Four feed lines enter a stirred glass bioreactor through one port in its headplate; this part closes the port and holds their four upright 316L tubes, each 4.5 mm outside. Measured down from the plate's top face, the port has an M24 x 1 thread to 13 mm, a 23 mm bore to a floor at 16 mm, and an 18.5 mm hole from there to the underside at 18 mm; an O-ring of 17.5 mm bore and 2 mm cord seals on the floor. The part is screwed in and out by hand, holds 0.5 bar, is steamed at 121 °C and washed with detergent and 70% ethanol, and above the plate it must stay within 15 mm of the port's axis because of a probe beside it; 200 are needed a year.

The part has to seal a port and carry four tubes with no crevice on the culture's side. It is turned from 316L, which welds to the tubes and bears steam and salts.

The 27 mm head seats on the plate and so sets the O-ring's squeeze: the nose stops 14.4 mm down, 1.6 mm above the floor, which presses the 2 mm cord by 20%. The thread lies above the seal and stays dry. An 18 mm spigot with a coned tip carries the O-ring in and ends flush with the plate's underside. There the tubes are welded, which closes the 0.05 mm gap round each in its 4.6 mm hole.

The holes lie on an 11 mm circle. That leaves 3.2 mm of metal between neighbours and 0.7 mm to the spigot's coned tip. The head is round and 10 mm high for the fingers, with a shallow groove 25 mm in diameter.

The part in OpenSCAD (millimetres):

```openscad
// Feed body.

$fn = 96;

LID_T = 18;
SQUEEZED = 0.8;
PORT_LEAD = [0.5, 1.4];  // the spigot's coned tip: how much it narrows in radius, and its height

// M24 port
M24_D = 24;
M24_PITCH = 1;
M24_TUBE = 18;
M24_CORD = 2;
M24_RELIEF = 2;
M24_LENGTH = 10;
M24_DEPTH = 16;

TUBE_PLAY = 0.1;
FEED_D = 27;
FEED_H = 10;
FEED_TUBE_D = 4.5;
FEED_CIRCLE = 11;
FEED_WAIST = [25, 2, 6];  // diameter, heights
eps = 0.01;

// Round piece from a profile that runs from one end to the other, as [radius, height].
module solid(profile) {
    rotate_extrude()
        polygon(concat(
            [[0, profile[0][1]]],
            profile,
            [[0, profile[len(profile) - 1][1]]]
        ));
}

module ring(outer, inner, height) {
    difference() {
        cylinder(d = outer, h = height);
        translate([0, 0, -eps])
            cylinder(d = inner, h = height + 2 * eps);
    }
}

root = M24_D / 2 - 0.65 * M24_PITCH - 0.05;
nose = SQUEEZED * M24_CORD - M24_DEPTH;
stem = M24_TUBE / 2;

// Profile of what screws into a port: a coned spigot that carries the O-ring,
// a nose that squeezes it, the thread and its relief.
FOOT = [
    [stem - PORT_LEAD[0], -LID_T],
    [stem, PORT_LEAD[1] - LID_T],
    [stem, nose],
    [root, nose],
    [root, -M24_LENGTH],
    [M24_D / 2, M24_D / 2 - root - M24_LENGTH],
    [M24_D / 2, -M24_RELIEF],
    [root, -M24_RELIEF],
    [root, 0]
];

FEED_PROFILE = [
    [FEED_D / 2, 0],
    [FEED_D / 2, FEED_H - 1],
    [FEED_D / 2 - 1, FEED_H]
];

difference() {
    solid(concat(FOOT, FEED_PROFILE));  // the rim is drawn smooth, and knurled when the part is turned

    translate([0, 0, FEED_WAIST[1]])
        ring(FEED_D + 1, FEED_WAIST[0], FEED_WAIST[2] - FEED_WAIST[1]);

    for (a = [-30 : 90 : 240])
        rotate([0, 0, a])
            translate([FEED_CIRCLE / 2, 0, -LID_T - eps])
                cylinder(d = FEED_TUBE_D + TUBE_PLAY, h = LID_T + FEED_H + 2 * eps);
}
```
